Two fibre plugs must be held side by side at 6.25 mm pitch and released from their ports by one thumb. Datum: midway between the plug axes at their noses, X back, Z up.

Each plug body is 4.47 mm square and ends at X 19. A rib below it, 2.3 wide and 0.75 deep, has its back face at X 14. Collars at X 18.1 to 19 stand 0.4 proud on both sides, from Z 1.0 to −1.8, sloped behind. The part goes on from the cord end, after the 2.8 mm cord legs are fitted, and must come off by hand to exchange the plugs. Once it is on, a boot 5.4 mm across slides up each leg to X 19.

Each plug's springy latch ends at X 13.3, 2.3 mm wide, with its top at Z 6.9. Both must be pushed down 3.4 mm, with under 30 N, and come back up. At rest, keep behind X 12.1 and within 14 mm of width. V-0 material; 400,000 a year.

One PA6 V-0 moulding does both jobs, with no pivot pin. It is drawn along the plugs, so the mould needs no slide.

The body runs from X 14 to 19 and is 12.4 mm wide. Two 4.61 mm pockets give 0.07 mm of play a side. Their outer lower corners are open, so that the cord legs can enter sideways. In front, the foot stops on the ribs. Behind, the middle wall ends square at X 18 and takes a backward pull on the collars. The outer skirts' ledges slope, so pinching the plugs' noses together frees the clip, once the boots are pulled back along the cord: they are too wide for the pockets.

The trigger is 8.4 mm wide at its tip, enough to press both latch ends, and starts at X 12.85 with 0.03 mm over them. Its web is just under 0.5 mm thick. The roof below it is cut free as a tongue, 2.3 mm long and 0.45 mm thick, which shares the bending. Strain at full press is high, about 3% by estimate, so its life needs a test.

The part in CadQuery (millimetres):

```python
"""Duplex clip."""

import math
import cadquery as cq

FRAME = 4.47
PITCH = 6.25
HALF = FRAME / 2
DRAFT, EDGE_R, BLEND = 0.5, 0.3, 0.2
LATCH_END = 13.3
LATCH_TOP = 6.9
REAR_END = 19
LUG_END = 14
COLLAR_L, COLLAR_OUT, COLLAR_TOP = 0.9, 0.4, 1
CLIP_PLAY, CLIP_WALL, CLIP_R, CLIP_SKIRT = 0.07, 0.75, 0.9, -0.4
CLIP_FOOT_W, CLIP_END_PLAY = 6.6, 0.1
CLIP_TOP = HALF + CLIP_PLAY + CLIP_WALL
TONGUE_L, TONGUE_T, TONGUE_SLOT = 2.3, 0.45, 0.5  # the roof under the trigger is cut free, and bends with its web
TRIGGER_W = 8.6
TRIGGER_X = 12.85
TRIGGER_TOP = 7.4
TRIGGER_BACK = [(REAR_END, 3.85, 1), (15, 6.75, 1.5), (14, TRIGGER_TOP - 0.05, 1), (TRIGGER_X + 0.35, TRIGGER_TOP, BLEND)]  # x, z, radius
TRIGGER_UNDER = [(TRIGGER_X, LATCH_TOP + 0.03, 0.1), (LATCH_END, LATCH_TOP + 0.03, 0.3), (13.75, 6.6, 1), (14.25, 5.8, BLEND), (15.55, 5.8, 1),
                 (REAR_END - 0.55, 3.65, 0.35), (REAR_END - 0.55, CLIP_TOP, 0.35)]


def carved(side, plan):
    """What a side outline of (x, z, radius) corners and a plan of (x, width) rows have in common."""
    points = [(x, z) for x, z, _ in side]
    outline = cq.Sketch().polygon(points + points[:1])
    for x, z, radius in side:
        if radius:
            outline = outline.reset().vertices(cq.selectors.NearestToPointSelector((x, z, 0))).fillet(radius)
    outline.reset()
    body = cq.Workplane("XZ").placeSketch(outline).extrude(PITCH, both=True)
    rows = [(x, -w / 2) for x, w in plan] + [(x, w / 2) for x, w in plan[::-1]]
    return body.intersect(cq.Workplane("XY").polyline(rows).close().extrude(2 * PITCH))


def drafted(width, height, radius, grow):
    """A rounded bar from REAR_END to LUG_END, whose sides move out by grow on the way."""
    near = cq.Sketch().rect(width, height).vertices().fillet(radius).reset()
    far = cq.Sketch().rect(width + 2 * grow, height + 2 * grow).vertices().fillet(radius + grow).reset()
    return (
        cq.Workplane("YZ", origin=(REAR_END, 0, 0))
        .placeSketch(near, far.moved(cq.Location(cq.Vector(0, 0, LUG_END - REAR_END))))
        .loft()
    )


def rear_rooms():
    """Where the collars lie once the clip has snapped over them, and the room round its tongue. The middle wall's square end takes a pull.
    The skirts' ledges slope: with the noses pinched together the collars clear that wall, and the plugs come out by hand once the boots are pulled back."""
    ledge, skirt, deep = REAR_END - COLLAR_L - CLIP_END_PLAY, (PITCH + FRAME) / 2, COLLAR_OUT + CLIP_PLAY
    rooms = (
        cq.Workplane("XY", origin=(0, 0, COLLAR_TOP + CLIP_PLAY))
        .polyline([(ledge, 0), (REAR_END, 0), (REAR_END, skirt + deep), (ledge, skirt + deep), (ledge - deep, skirt), (ledge, PITCH / 2)])
        .close()
        .extrude(-COLLAR_TOP - HALF - 2 * CLIP_PLAY)
        .mirror("XZ", union=True)
    )
    slot = cq.Workplane("XY", origin=(REAR_END - TONGUE_L, 0, COLLAR_TOP + CLIP_PLAY)).box(
        TONGUE_L, TRIGGER_W + 2 * TONGUE_SLOT, CLIP_TOP - COLLAR_TOP - CLIP_PLAY, centered=(False, True, False)
    )
    return rooms.union(slot)


pocket, root, under = FRAME + 2 * CLIP_PLAY, REAR_END - TONGUE_L, CLIP_TOP - TONGUE_T
slope = (REAR_END - LUG_END) * math.tan(math.radians(DRAFT))

clip = drafted(PITCH + 2 * CLIP_TOP, 2 * CLIP_TOP, CLIP_R, -slope)
for side in (-1, 1):
    clip = clip.cut(drafted(pocket, pocket, EDGE_R, slope).translate((0, side * PITCH / 2, 0)))
    # the cord's legs enter by these open corners
    clip = clip.cut(drafted(FRAME, FRAME, EDGE_R, slope).translate((0, side * (CLIP_FOOT_W + FRAME) / 2, CLIP_SKIRT - HALF)))

for end, radius in (("<X", EDGE_R), (">X", BLEND)):
    clip = (
        clip.faces(end)
        .edges()
        .filter(lambda e: max(abs(e.Center().y) - PITCH / 2, e.Center().z) > HALF + 0.6 * CLIP_WALL)
        .fillet(radius)
    )

clip = clip.cut(rear_rooms())
tongue = [(root, CLIP_TOP - TONGUE_L * math.tan(math.radians(DRAFT)), 0), (root, under - EDGE_R, 0), (root + 2 * EDGE_R, under, 1), (REAR_END, under, 0.7)]
clip = clip.union(carved(TRIGGER_BACK + TRIGGER_UNDER + tongue, [(TRIGGER_X, TRIGGER_W - 0.2), (root, TRIGGER_W), (REAR_END, TRIGGER_W)]))

result = clip
```
